- Keeps heat in round the sides of a hot bay: at most 20 W lost with 100 K across it.
- Datum: centre of the bay, z from the underside of its plate (mm). Plate and liner together are 167 x 110.5, corners 7.5, and 56 high, at up to 175 °C.
- Outside stands a steel box, 184.5 x 128 inside, up to z 45. Ribs on the cover come down to z 52.5.
- Lugs with screw heads stick out up to z 14 at (±86.75, ±34), (0, ±58.5) and (60, 58.5), each 23 wide at its root.
- Ears 12.2 wide leave the liner at x ±69, front and rear, from z 45 upward.
- It goes on before the bay is lowered into the box.
- 1,500 a year.

Between plate and box there is 8.75 mm. I fill it with 8 mm needled glass-fibre felt, which stands 175 °C and leaves a little slack for lowering the bay. At 0.04 W/mK over 0.030 m², the loss is 0.04 x 0.030 / 0.008 = 0.15 W/K, or 15 W at 100 K.

One strip, 51 mm high, wraps all four sides and meets at a single 1 mm seam in the middle of the left side. Four separate pads would leave a joint at every corner, and would have to be held while the bay goes in.

The lugs and ears come through open notches: seven along the lower edge, 24 mm wide and 14 mm high, and four along the upper edge, 13 mm wide and 8 mm deep. Because the notches are open, the strip can be wound on after the liner is screwed down. The outline is flat and needs only a steel-rule die.

CAD program (OpenSCAD, mm):

```openscad
// Wall insulation. One strip, wrapped round plate and liner.
// z = 0 is its lower edge, 1 mm above the underside of the plate.

$fn = 96;

PLATE_W = 167;
PLATE_D = 110.5;
LUG_OUT = 3.25;
EARTH = [60, 58];
SHIELD_W = 184.5;
SHIELD_D = 128;
EAR_X = 69;
EAR_Y = 70.5;
WALL_LAG_T = 8;
WALL_LAG_H = 51;
LAG_SEAM = 1;
WRAP = [SHIELD_W - 2 * WALL_LAG_T - 0.2, SHIELD_D - 2 * WALL_LAG_T - 0.2, WALL_LAG_T];  // inside the wall insulation
eps = 0.01;

module rounded_rectangle(w, d, r) {
    offset(r) square([w - 2 * r, d - 2 * r], center = true);
}

// Places on the long sides of a rectangle at xs and on its short sides at ys, each with its y outward.
module round_bay(xs, ys, w, d) {
    for (side = [[0, d, xs], [90, w, ys], [180, d, xs], [270, w, ys]])
        for (along = side[2])
            rotate(side[0]) translate([along, side[1] / 2]) children();
}

module plate_lugs() {
    round_bay([0], [-34, 34], PLATE_W + 2 * LUG_OUT, PLATE_D + 2 * LUG_OUT) children();
    translate([EARTH[0], PLATE_D / 2 + LUG_OUT]) children();
}

module ears() {
    round_bay([-EAR_X, EAR_X], [], 0, 2 * EAR_Y) children();
}

module notch(wide, start, end) {
    translate([-wide / 2, -2 * WALL_LAG_T, start])
        cube([wide, 4 * WALL_LAG_T, end - start]);
}

module frame(outer, inner, thickness) {
    linear_extrude(thickness)
        difference() {
            rounded_rectangle(outer[0], outer[1], outer[2]);
            rounded_rectangle(inner[0], inner[1], inner[2]);
        }
}

module wrap() {
    w = WRAP[0];
    d = WRAP[1];
    r = WRAP[2];
    difference() {
        frame([w + 2 * WALL_LAG_T, d + 2 * WALL_LAG_T, r + WALL_LAG_T], WRAP, WALL_LAG_H);
        plate_lugs() notch(24, -eps, 14);
        ears() notch(13, WALL_LAG_H - 8, WALL_LAG_H + eps);
        translate([-w / 2 - 2 * WALL_LAG_T, -LAG_SEAM / 2, -eps])
            cube([4 * WALL_LAG_T, LAG_SEAM, WALL_LAG_H + 2 * eps]);
    }
}

wrap();
```
